Design the right-hand side wall of the carriage that climbs our robot's mast.

Origin: the mast's axis, at the height of the head's rotator. The mast is 320 mm square, with 60 mm posts at its corners. Rollers of 52 mm diameter run on the posts' front and rear faces, at z = -40 and 370. Their studs have eccentric collars, 24 in diameter and 18 long; rings 10 thick, welded inside the wall, share that length. At the same heights, pads slide on the posts' outer faces. They are 4.8 thick on 1 mm shims, with 14 mm pegs, and need 0.2 mm of play.

The wall is welded between a front plate at y = 245 and a back plate at y = -277. At the bottom of travel the carriage comes to rest at z = -90 on 80 mm wide blocks. A 20 mm thick stop lug, 80 wide, is welded inside at z = 321 to 361. The worst roller load is about 7 kN. Wet, gritty; 25 a year.

One 10 mm plate of S355 does this, laser-cut to 522 x 510 to fill the space between front and back plates. Its inner face stands at x = 160 + 0.2 + 4.8 + 1 = 166.

A 52 mm roller touching a post face at 160 has its axis at 186, so the four 24 mm stud holes lie at y = ±186. The collar reaches 8 mm into the plate, past the ring. Even if the plate alone took the 7 kN, the bearing pressure would be 7,000 / (24 × 8) = 36 MPa. The stud holes are reamed together with their welded rings, so that the collars turn freely for adjustment. Four reamed 14 mm holes at y = ±130, in line with the posts, take the pads' pegs as a press fit.

The lower edge is plain, because it lands on the rest blocks. An opening of 200 x 230 saves about 3.6 kg. It leaves bands 140 mm deep above and below, which hold the rollers, the pads and the stop lug.

CAD program (CadQuery, mm):

```python
"""Right lift cheek. Here x = 0 is the middle of the plate's thickness, which stands 171 from the mast's axis; y and z are the brief's."""

import cadquery as cq

SIDES = 1, -1
PAD_PEG = 14
MAST_W = 320
POST = 60
POST_AT = (MAST_W - POST) / 2
LIFT_T = 10
LIFT_Z = (-90, 420)
LIFT_Y = (-277, 245)
FOLLOWER_D = 52
FOLLOWER_SEAT = 24
GUIDE_Z = (-40, 370)
FOLLOWER_Y = (MAST_W + FOLLOWER_D) / 2

LIFT_PADS = [(s * POST_AT, z) for s in SIDES for z in GUIDE_Z]
FOLLOWERS = [(s * FOLLOWER_Y, z) for s in SIDES for z in GUIDE_Z]

window = (
    cq.Workplane("YZ")
    .center(0, sum(LIFT_Z) / 2)
    .rect(200, LIFT_Z[1] - LIFT_Z[0] - 280)
    .extrude(LIFT_T / 2, both=True)
    .edges("|X")
    .fillet(25)
)

cheek = (
    cq.Workplane("YZ")
    .workplane(offset=-LIFT_T / 2)
    .moveTo(sum(LIFT_Y) / 2, sum(LIFT_Z) / 2)
    .rect(LIFT_Y[1] - LIFT_Y[0], LIFT_Z[1] - LIFT_Z[0])
    .pushPoints(FOLLOWERS)
    .circle(FOLLOWER_SEAT / 2)
    .pushPoints(LIFT_PADS)
    .circle(PAD_PEG / 2)
    .extrude(LIFT_T)
    .cut(window)
)

result = cheek
```
